The drone's parcel cage hangs from a flat carrier plate, 216 mm wide and 2 mm thick, held by four posts at x = ±86, y = ±94 mm from its centre. Two windows weaken its middle: each is 72 mm wide in x and runs from 8 to 56 mm either side of the centre line. I want that area stiffened from above by a separate piece that can be taken off.

Use the four 3.4 mm holes already in the carrier, at x = ±47, y = ±66 mm. Stay clear of the posts' feet, 22 mm across. The parcel pulls on the whole carrier with up to 300 N in a hard landing, and this piece only shares in that. The windows should stay largely open, and every gram counts. It is used outdoors. 60 a year.

The job is to thicken the middle of a thin plate with a removable piece. A second flat sheet does it: two 2 mm sheets that bend together are twice as stiff as one. 5052-H32 resists weather, and the laser cuts it with no tool, which suits 60 a year.

The plate is 110 x 150 mm. That takes in all four holes with over 6 mm of metal outside each, and ends well short of the posts' feet.

Two openings of 64 x 36 mm lie over the carrier's windows. They are smaller than the windows, so a margin of 4 mm stiffens each side and the strip across the middle grows from 16 to 20 mm. Two slots of 56 x 7 mm near the ends save more weight. In all, the plate weighs about 60 g instead of 88.

Four 3.4 mm holes match the carrier's, for M3 screws.

CAD program (build123d, mm):

```python
"""Doubler plate."""

from build123d import *

SIDES = (1, -1)
CORNERS = [(1, -1), (1, 1), (-1, 1), (-1, -1)]
CLEAR = {3: 3.4, 4: 4.5, 5: 5.5}
CARRIER_T = 2
DOUBLER_W, DOUBLER_L, DOUBLER_SCREW = 110, 150, (47, 66)
CUT = Mode.SUBTRACT


def rods(d, spots, z0, z1, mode=Mode.ADD, on=Plane.XY):
    """A pattern of round bosses or holes."""
    with BuildSketch(on.offset(z0)) as s:
        with Locations(*spots):
            Circle(d / 2)
    extrude(s.sketch, z1 - z0, dir=on.z_dir, mode=mode)


def pad(xs, ys, zs, r=0, mode=Mode.ADD, on=Plane.XY):
    """A rectangular boss or pocket; a single number is a width about the middle."""
    (x0, x1), (y0, y1), (z0, z1) = (sorted(v) if isinstance(v, tuple) else (-v / 2, v / 2) for v in (xs, ys, zs))
    with BuildSketch(on.offset(z0)) as s:
        with Locations(((x0 + x1) / 2, (y0 + y1) / 2)):
            RectangleRounded(x1 - x0, y1 - y0, r) if r else Rectangle(x1 - x0, y1 - y0)
    extrude(s.sketch, z1 - z0, dir=on.z_dir, mode=mode)


def four(x, y):
    return [(sx * x, sy * y) for sx, sy in CORNERS]


zs = (0, CARRIER_T)
with BuildPart() as p:
    pad(DOUBLER_W, DOUBLER_L, zs, 4)
    for s in SIDES:
        pad(64, (s * 10, s * 46), zs, 5, CUT)
        pad(56, (s * 58, s * 65), zs, 3, CUT)
    rods(CLEAR[3], four(*DOUBLER_SCREW), *zs, CUT)

result = p.part
```
